- Turns a piston's stroke through a right angle to move one gripper finger. A second, identical lever faces it, turned half round about Z.
- Datum: pivot axis, along Y; Z toward the finger, X away from the piston; mm.
- Pivot: 4.00 shaft between cheeks 10.5 apart.
- Piston: 3 mm cross pin at X −13, moving from Z −2.9 to +2.5, in a rod slot 4 wide. Both levers reach the pin inside that slot.
- Finger: round pocket, 4.5 wide, from Z 10.8 to 15.8, moving from X −2.9 to +2.5. The finger's ball rows lie at Z 13.2.
- On the way: a window 11×6 (X, Y) from Z 6.0 to 10.2.
- Load: 110 N at the pin, 117 N at the pocket.
- Greased, 60,000 a year.

Three working surfaces, on a hub and two arms at right angles, 60,000 times a year, suit metal injection moulding. Stainless 420 is hardened, then ground in the bore and fork and on the knob.

- **Fork:** its 3.04 mm slot slides along the pin as the lever swings. It is thinned to 1.6 mm on one side of the middle, so two like levers pass with 0.4 mm between them and 0.2 mm to the rod. Bending in a tine is about 110 × 1.5 / 0.68 = 240 MPa.
- **Knob:** a 4.47 mm ball stays a close fit in the pocket at every tilt. The 13.2 mm arm puts it level with the ball rows, so it hardly tips the finger. Its top is cut flat, clear of the pocket's floor.
- **Arm:** it tapers from 6 to 3 mm and clears the window.
- **Hub:** 10.1 mm long, it nearly fills the slot. Both loads together reach 180 N with the lever tilted toward the piston, and press with 180 / (4 × 10.1) = 4.5 MPa.

CAD program (build123d, mm):

```python
"""Lever. A bell crank about Y: the knob stands along +Z, the fork lies along -X. stock is left in the bore and fork and on the knob, for grinding."""

import math
from build123d import *

LEAD_IN = 0.3  # chamfer at the mouths of holes
PIN_D = 3
SHAFT_D = 4
RUN_PLAY = 0.03
HUB_D, HUB_L, HUB_LEAD, WEB_D, WEB_T = 6.8, 10.1, 0.5, 9, 3.6
FORK_W, FORK_REACH, FORK_ROOT, FORK_STEP, FORK_GAP, FORK_PLAY = 6, 15.2, 12.4, 6.5, 0.4, 0.04
FORK_TIP_R, FORK_LEAD, FORK_LEAD_L, MOULD_DRAFT = 0.8, 0.4, 1, 1
KNOB_ARM, KNOB_TOP, ARM_ROOT_D, ARM_NECK_D = 13.2, 1.5, 6, 3
POCKET_D = 4.5
KNOB_D = POCKET_D - RUN_PLAY
CORNER = (Align.MIN, Align.MIN)


def plain_hole(d, depth, lead_in=LEAD_IN):
    """A hole with a chamfered mouth at each current location."""
    CounterSinkHole(d / 2, d / 2 + lead_in, depth, counter_sink_angle=90)


stock = 0

knob = KNOB_D / 2 + stock
neck_z = KNOB_ARM - math.sqrt(KNOB_D**2 - ARM_NECK_D**2) / 2
with BuildPart() as lever:
    with BuildSketch(Plane.XZ) as web:
        Rectangle(FORK_REACH, FORK_W, align=(Align.MAX, Align.CENTER))
        fillet(web.vertices().group_by(Axis.X)[0], FORK_TIP_R)
        Circle(WEB_D / 2)
        fillet([v for v in web.vertices() if -WEB_D / 2 < v.X < 0], FORK_W / 2)
        with Locations((-FORK_ROOT, 0)):  # the fork, with a round root for the wheel to run out in
            Circle((PIN_D + FORK_PLAY) / 2, mode=Mode.SUBTRACT)
            Rectangle(FORK_REACH, PIN_D + FORK_PLAY - 2 * stock, align=(Align.MAX, Align.CENTER), mode=Mode.SUBTRACT)
        chamfer(web.vertices().group_by(Axis.X)[0].sort_by(Axis.Y)[1:3], LEAD_IN + stock)
    extrude(amount=WEB_T / 2, both=True)
    with Locations((-FORK_STEP, FORK_GAP / 2, 0)):  # thinned to half, so that two like levers overlap
        Box(FORK_REACH, WEB_T, WEB_D, align=(Align.MAX, Align.MAX, Align.CENTER), mode=Mode.SUBTRACT)
    with BuildSketch():  # both faces of the tip lead in, past the rod's prong and the other fork
        for face, inward in ((FORK_GAP / 2, 1), (WEB_T / 2, -1)):
            with Locations((-FORK_REACH, face)):
                Polygon(*[(FORK_LEAD_L, 0), (-FORK_LEAD_L, 2 * inward * FORK_LEAD), (-FORK_LEAD_L, -inward * FORK_LEAD)][::inward], align=None)
    extrude(amount=FORK_W, both=True, mode=Mode.SUBTRACT)
    with BuildSketch(Plane.YZ):  # tapered arm and ball knob
        with Locations((0, KNOB_ARM)):
            Circle(knob)
        Rectangle(ARM_ROOT_D, KNOB_ARM + KNOB_TOP, align=CORNER, mode=Mode.INTERSECT)
        Polygon((0, 0), (ARM_ROOT_D / 2, 0), (ARM_NECK_D / 2, neck_z), (0, KNOB_ARM), align=None)
    revolve(axis=Axis.Z)
    with BuildSketch() as hub:  # drafted both ways from the parting
        rim = HUB_D / 2 - HUB_L / 2 * math.tan(math.radians(MOULD_DRAFT))
        Polygon((0, -HUB_L / 2), (rim, -HUB_L / 2), (HUB_D / 2, 0), (rim, HUB_L / 2), (0, HUB_L / 2), align=None)
        chamfer(hub.vertices().group_by(Axis.X)[1], LEAD_IN)
    revolve(axis=Axis.Y)
    with Locations(*[Plane((0, side * HUB_L / 2, 0), z_dir=(0, side, 0)) for side in (1, -1)]):
        plain_hole(SHAFT_D + RUN_PLAY - 2 * stock, HUB_L / 2, HUB_LEAD + stock)

result = lever.part
```
